- Job: white lower skin of a ball-shaped indoor robot of 310 g, which may fall 0.5 m. 60,000 a year.
- Datum: floor under the ball's centre; x left, y back, z up, in mm. Outside: radius 48 about z 41.5.
- Visor above: seam at z 29 in front, 45 midway, 59 behind. Its skirt, radius 45.9 about an axis leaning 15° forward, reaches 1.6 inside.
- Chassis: four 2 mm screws along that axis at (±31.3, −20) and (±31.3, 15), seats at z 19.7.
- Tracks pass through the belly within x ±22.6, y ±27, and their side plates within x ±26, y ±21.5; a belly cover ends at y ±34.5.
- Three distance sensors, 4.4 × 2.4 × 1, field 18°, on 14.4 × 6.6 boards: (0, −37, 14.2) looking down and 25° forward; (±34.5, −3.4, 11.5) looking down and 20° outward.
- Speaker: 20 across, front at y 44.5, z 38.9.
- Card opening behind: 12 wide, from z 59.1 up.

The shell must take knocks and look clean, so it is moulded in PC-ABS with a 1.8 mm wall. The seam rises toward the back, and a vertical draw would trap the core under the rear rim. I draw it along the visor's axis, 15° forward. Above that tilted equator the inside runs on as a nearly straight wall with 1° of draft, which thins the rear rim to about 1.35 mm. At the card opening this rim's inner edge lies only 4.1 mm from the centre of the fingernail's scoop. A scoop of 4.2 mm radius would cut the rim down to a feather edge, so in this shell the radius is 3.3 mm, which leaves 0.8 mm.

The four screw bosses follow the same axis, so the core forms them without slides. So do the three sensor wells, whose hoods end in leaning seats that aim the sensors. The belly opening's lip is rounded to 0.5 mm, except in the middle of its front and rear edges, where the belly's arc trims the rounding away beside the cover.

Behind, the inside is left round too, at radius 46.2, which keeps the wall at 1.8 mm, and two ribs cradle the speaker's rim. A flat seat for the speaker would make the wall up to 3.5 mm thick there, nearly twice the rest, and the white skin would be likely to sink. Instead, a separate rubber ring seats the speaker, with its front at y 44.5. I ask the speaker's designer for this ring: 20 mm across, 18.2 mm in bore, with adhesive on both faces, and tapering from 1.2 mm at the top to 0.4 mm at 14 mm below it, then 0.4 mm thick down to the bottom. Under the speaker's lower edge the round wall would come in to y 44.45 and leave the ring no room, so a shallow recess goes out to y 44.9 there, and leaves at least 1.3 mm of wall. The outside must stay round: a flat that evened out the wall would reach 12.7 mm from its middle, and with the centre of mass only 8 mm below the ball's centre, the robot could stay lying on it instead of righting itself. Sound leaves through 63 holes of 0.9 to 1.1 mm, about 51 mm² in all. They point across the draw, and one slide forms them.

The model, in build123d:

```python
"""Lower shell."""

import math
from functools import cache
from build123d import *

SIDES = (1, -1)  # left, right
DRAFT = 1
BALL_R, BALL_Z, WALL = 48, 41.5, 1.8
ROOM_R = BALL_R - WALL
SHELL_TILT = 15  # shell and visor leave their moulds, and go together, along an axis that leans forward
LOWER_SEAM = ((-51, 23), (-46.6, 29.2), (-41, 34.7), (-36, 37.8), (-30, 40.3), (-24, 41.9), (-16, 43.4), (0, 45.1), (16, 47.1), (24, 48.9), (30, 51.2), (36, 54.2), (44.5, 59.4), (51, 63.5))  # y, z
BAY_FRONT, BAY_SIDE = 34.7, ((23.2, 29.9), (27.3, 20), (28.7, 0))  # the opening for tracks and bottom cover
BAY_LIP_R = 0.5  # its lip is rounded, but chin() trims this away in the middle of the front and rear edges
BELLY_Z = 5.3
BELLY_R = 142
RECESSES = ((0, -36.9, 11.7, 11.5, 1.2), (34.5, -3, 9, 2.5, 11.3), (-34.5, -3, 9, 2.5, 11.3))  # x, y and z of the middle, and the size in x and y
RECESS_H, RECESS_R = 3.4, 1.6
SENSOR_L, SENSOR_W, SENSOR_H = 4.4, 2.4, 1  # time-of-flight sensor VL53L4CX: from 10 mm, with a field of 18 degrees
DROP_SENSORS = ((0, -37, 14.2, 0, 25), (34.5, -3.4, 11.5, 90, 20), (-34.5, -3.4, 11.5, -90, 20))  # x, y and z of the face, turn, and how far it looks outward
LEDGE_Z = 12  # the front sensor's seat overhangs the bottom cover from here up
GRILLE_Z = 39.7
GRILLE = ((2.8, 0.9), (4.1, 1), (5, 1), (5.8, 1), (6.6, 1), (7.7, 1.1), (8.5, 1.1))  # rings of nine holes: radius, hole
SPEAKER_D = 20
SPEAKER_Y = 44.5
SPEAKER_Z = 38.9
SLOT_W, SLOT_Z, SLOT_H = 12, 59.1, 1.6
PILOT = 1.6
BOSS_D = 4.4
DECK_Z = 20.6
LUG_Z = 19.7
both = lambda *spots: tuple((s * x, *rest) for x, *rest in spots for s in SIDES)
SHELL_SCREWS = both((31.3, -20), (31.3, 15))
DROP_X = 7.2
CENTRE = Vector(0, 0, BALL_Z)
leaning = lambda angle: Plane(CENTRE, x_dir=(1, 0, 0), z_dir=(0, -math.sin(math.radians(angle)), math.cos(math.radians(angle))))
SHELL = leaning(SHELL_TILT)
FRONT = leaning(90 + SHELL_TILT)
DROP_SEATS = [Plane(Pos(x, y, z) * Rot(0, 0, turn) * Rot(-tilt, 0, 0) * Pos(0, 0, SENSOR_H)) for x, y, z, turn, tilt in DROP_SENSORS]
UP = Vector(0, 0, 1)


def ball(radius):
    return Solid.make_sphere(radius).moved(Location(CENTRE))


def rod(at, way, d, length):
    """A cylinder from a point along a direction."""
    return Solid.make_cylinder(d / 2, length, Plane(at, z_dir=way))


def boss(tip, way, d, length, draft=DRAFT):
    """A drafted round boss, d across at its tip, that widens along way to its root; a negative draft gives a cored hole."""
    return Solid.make_cone(d / 2, d / 2 + length * math.tan(math.radians(draft)), length, Plane(tip, z_dir=way))


def pilot(mouth, way, depth, d=PILOT):
    """The cored hole for a thread-forming screw or an insert."""
    return boss(mouth, way, d + 0.04, depth, -0.6)


def mirrored(half):
    """A closed outline from its left half, which begins and ends on the centre line or beside it."""
    return [*half, *((-x, y) for x, y in reversed(half) if x)]


@cache
def under(seam):
    """All that lies under a seam."""
    with BuildPart() as form:
        with BuildSketch(Plane.YZ):
            with BuildLine():
                Spline(*seam)
                Polyline(seam[-1], (seam[-1][0], -20), (seam[0][0], -20), seam[0])
            make_face()
        extrude(amount=60, both=True)
    return form.part


def dome(radius, flare):
    """A bowl about the shell's axis: a half ball below, and a wall that opens (or closes) by flare degrees above."""
    with BuildPart() as form:
        with BuildSketch(Plane(CENTRE, x_dir=(1, 0, 0), z_dir=-SHELL.y_dir)):
            with BuildLine():
                CenterArc((0, 0), radius, -90, 90)
                Polyline((radius, 0), (radius + 50 * math.tan(math.radians(flare)), 50), (0, 50), (0, -radius))
            make_face()
        revolve(axis=Axis(CENTRE, SHELL.z_dir))
    return form.part


def bay(play=0.0):
    """The plan of the opening in the belly."""
    side = [(x - play, y - play * bool(y)) for x, y in BAY_SIDE]
    side += [(x, -y) for x, y in side[-2::-1]]
    with BuildSketch() as plan:
        with BuildLine():
            for s in SIDES:
                ThreePointArc((-side[0][0], s * side[0][1]), (0, s * (BAY_FRONT - play)), (side[0][0], s * side[0][1]))
                Spline(*((s * x, y) for x, y in side))
        make_face()
        fillet(plan.vertices(), 4)
    return plan.sketch


def belly(lift):
    """All that lies above the belly's arc."""
    return rod((-30, 0, BELLY_Z + BELLY_R), (1, 0, 0), 2 * (BELLY_R - lift), 60)


def chin():
    """What the belly's arc cuts off the ball before and behind the opening."""
    with BuildPart() as form:
        with Locations(*((0, s * BAY_FRONT, 6) for s in SIDES)):
            Box(40, 10, 12)
        add(belly(0), mode=Mode.SUBTRACT)
    return form.part


def well(recess, seat, wall=0.0):
    """The room from a recess up to its sensor, whose front leans with the shell's axis; with a wall, the hood round it."""
    x, y, z, width, length = recess
    lean, draft = math.tan(math.radians(SHELL_TILT)), math.tan(math.radians(0.7))
    with BuildPart() as form:
        for level in (z - 3 * bool(wall), seat):
            rise, drop = level - z, seat - level
            front, back, half = y - length / 2 - rise * (lean + draft), y + length / 2, width / 2 + rise * draft
            if wall:
                front, back, half = front - wall - 2 * drop * draft, back + wall + drop * (lean + draft), half + wall + 2 * drop * draft
            with BuildSketch(Plane.XY.offset(level)):
                with Locations((x, (front + back) / 2)):
                    RectangleRounded(2 * half, back - front, 0.2 + wall)
        loft(ruled=True)
    return form.part


def sensor_pocket(seat):
    """The room that a sensor and its board need, open along the shell's axis."""
    pull = seat.to_local_coords(seat.origin + SHELL.z_dir)
    depth = SENSOR_H + 0.1
    shift = pull * (depth / pull.Z)
    with BuildPart() as form:
        for level, lean, spread in ((-depth, Vector(), 0.3), (0, shift, 0.4)):
            with BuildSketch(seat.offset(level)):
                with Locations((lean.X / 2, lean.Y / 2)):
                    Rectangle(SENSOR_L + spread + abs(lean.X), SENSOR_W + spread + abs(lean.Y))
        loft(ruled=True)
        for rise, play in ((0, 0.2), (6, 0.8)):
            with BuildSketch(Plane(seat.origin + SHELL.z_dir * rise, seat.x_dir, seat.z_dir)):
                Polygon(*(corner[:2] for corner in DROP_OUTLINE), align=None)
                offset(amount=play, kind=Kind.INTERSECTION)
        loft(ruled=True)
    return form.part


def card_slot():
    """The opening for the memory card, with a scoop for a fingernail."""
    with BuildPart() as form:
        with Locations((0, 43, SLOT_Z + SLOT_H / 2)):
            Box(SLOT_W, 10, SLOT_H)
        with Locations((0, 46.9, SLOT_Z + 1.6)):
                Sphere(3.3, rotation=(0, 90, 0))  # leaves 0.8 of the rim
    return form.part


def outlined(half, radius=1):
    return [(x, y, radius) for x, y in mirrored(half)]


DROP_OUTLINE = outlined([(4.5, -2.2), (DROP_X, -1.2), (DROP_X, 4.4)])

with BuildPart() as room:
    add(dome(ROOM_R, DRAFT))
    add(rod((0, SPEAKER_Y - 4, SPEAKER_Z), (0, 1, 0), SPEAKER_D + 0.4, 4.4))  # a shallow recess at the bottom of the speaker's rubber ring, which is 0.4 thick there
with BuildPart() as inside:
    for x, y in SHELL_SCREWS:
        add(boss((x, y, LUG_Z), -SHELL.z_dir, BOSS_D, 14))
    for recess, seat in zip(RECESSES, DROP_SEATS):
        add(well(recess, seat.origin.Z + 2, 1.8).split(seat, Keep.BOTTOM))
    for s in SIDES:  # two ribs carry the speaker
        with BuildSketch(Plane.XZ.offset(3 - SPEAKER_Y)):
            Polygon((s * 4.4, SPEAKER_Z - 7), (s * 5.65, SPEAKER_Z - 7), (s * 5.8, 19), (s * 4.25, 19), align=None)
            with Locations((0, SPEAKER_Z)):
                Circle(SPEAKER_D / 2 + 0.05, mode=Mode.SUBTRACT)
        extrude(amount=4, dir=(0, 1, 0))
    add(ball(BALL_R - 0.7), mode=Mode.INTERSECT)
with BuildPart() as shell:
    add(ball(BALL_R))
    add(under(LOWER_SEAM), mode=Mode.INTERSECT)
    add(room.part, mode=Mode.SUBTRACT)
    extrude(bay(), amount=DECK_Z, both=True, mode=Mode.SUBTRACT)
    lip = shell.edges(Select.LAST).filter_by_position(Axis.Z, 0, DECK_Z).filter_by(GeomType.CIRCLE, reverse=True)
    fillet(lip.filter_by(lambda edge: abs(edge @ 0.5 - CENTRE) > BALL_R - 0.01), BAY_LIP_R)
    add(inside.part)
    extrude(bay(), amount=LEDGE_Z, both=True, mode=Mode.SUBTRACT)
    add(chin(), mode=Mode.SUBTRACT)
    for recess, seat in zip(RECESSES, DROP_SEATS):
        add([well(recess, seat.origin.Z + 2), sensor_pocket(seat)], mode=Mode.SUBTRACT)
    for x, y, z, width, length in RECESSES:
        outward = Vector(math.copysign(1, x), 0, 0) if x else Vector(0, -1, 0)
        with BuildSketch(Plane((x, y, z), x_dir=UP.cross(outward), z_dir=outward).offset(0.05 - min(width, length) / 2)):
            RectangleRounded(max(width, length) - 0.3, RECESS_H, RECESS_R)
        extrude(amount=6, mode=Mode.SUBTRACT)
    for x, y in SHELL_SCREWS:
        add(pilot((x, y, LUG_Z), -SHELL.z_dir, 7.2), mode=Mode.SUBTRACT)
    with BuildSketch(Plane((0, BALL_R - 0.4, GRILLE_Z), x_dir=(1, 0, 0), z_dir=FRONT.z_dir).offset(-3)):
        for k, (radius, hole) in enumerate(GRILLE):
            with PolarLocations(radius, 9, start_angle=90 + 20 * (k % 2)):
                Circle(hole / 2)
    extrude(amount=9.5, mode=Mode.SUBTRACT)
    add(card_slot(), mode=Mode.SUBTRACT)

result = shell.part
```
